- Four of these hold up the lid of a sensor housing on a robot's column and fasten it to the plate below.
- Datum: the plate's top face.
- Plate: aluminium, 6 mm, with an M4 thread under each post.
- Lid: ABS, 3 mm, flat where the posts meet it, underside 64 mm above the datum. It has a 9 mm hole over each post's axis, the only way in for screw and driver.
- The lid must come off together with the posts.
- Load: up to 110 N pressing on the lid, at worst over one post.
- Indoors. Yearly need: 1,200.

The screw has to be reached from above, through the lid, yet hold at the bottom. So the post is a tube with a floor. A 9 mm bore lines up with the lid's hole and ends 7 mm above the plate; a 4.5 mm hole goes on through. An M4 × 12 screw then clamps the floor and has 5 mm of thread in the plate.

I saw the posts from 16 mm ABS rod, face both ends and drill them. Rod suits 1,200 a year without a tool, and ABS bonds to the ABS lid. The length is 63.85 mm, which leaves 0.15 mm for glue.

The wall round the bore is 3.5 mm. If all 110 N land on one post, its 137 mm² carry 0.8 MPa. The ring at the top is also the bonding face.

The part in FreeCAD (millimetres):

```python
"""Collar post."""

import FreeCAD as App
import Part
from FreeCAD import Vector

WALL = 3  # thermoformed ABS
SEAM = 1
BOND = 0.15  # glue line
PLATE = 6
RIM, FLAT = (155, -184, 220), (122, -161, 181)
BOWL = [(61, *RIM), (22, 153, -182, 218), (0, *FLAT)]
COLLAR_LID = [(0, *RIM), (5, 154.7, -183.7, 219.7), (14, 137, -172, 199)]
LID_RISE = BOWL[0][0] + SEAM
POST_FLOOR = 7
LID_POST_D = 16
FAR = 400
CLEAR = {3: 3.4, 4: 4.5, 5: 5.5, 6: 6.6, 8: 9}  # ISO 273 clearance holes


def lid_post(lid):
    """A post from a plate to the lid over it, with room for the glue."""
    height = LID_RISE + lid[-1][0] - 2 * WALL - PLATE - BOND
    post = Part.makeCylinder(LID_POST_D / 2, height)
    rims = [e for e in post.Edges if isinstance(e.Curve, Part.Circle)]
    return post.makeChamfer(0.5, rims)


post = lid_post(COLLAR_LID)
post = post.cut(Part.makeCylinder(CLEAR[4] / 2, FAR, Vector(0, 0, -FAR / 2)))
post = post.cut(Part.makeCylinder(4.5, FAR, Vector(0, 0, POST_FLOOR)))

result = post
Part.show(result)
```
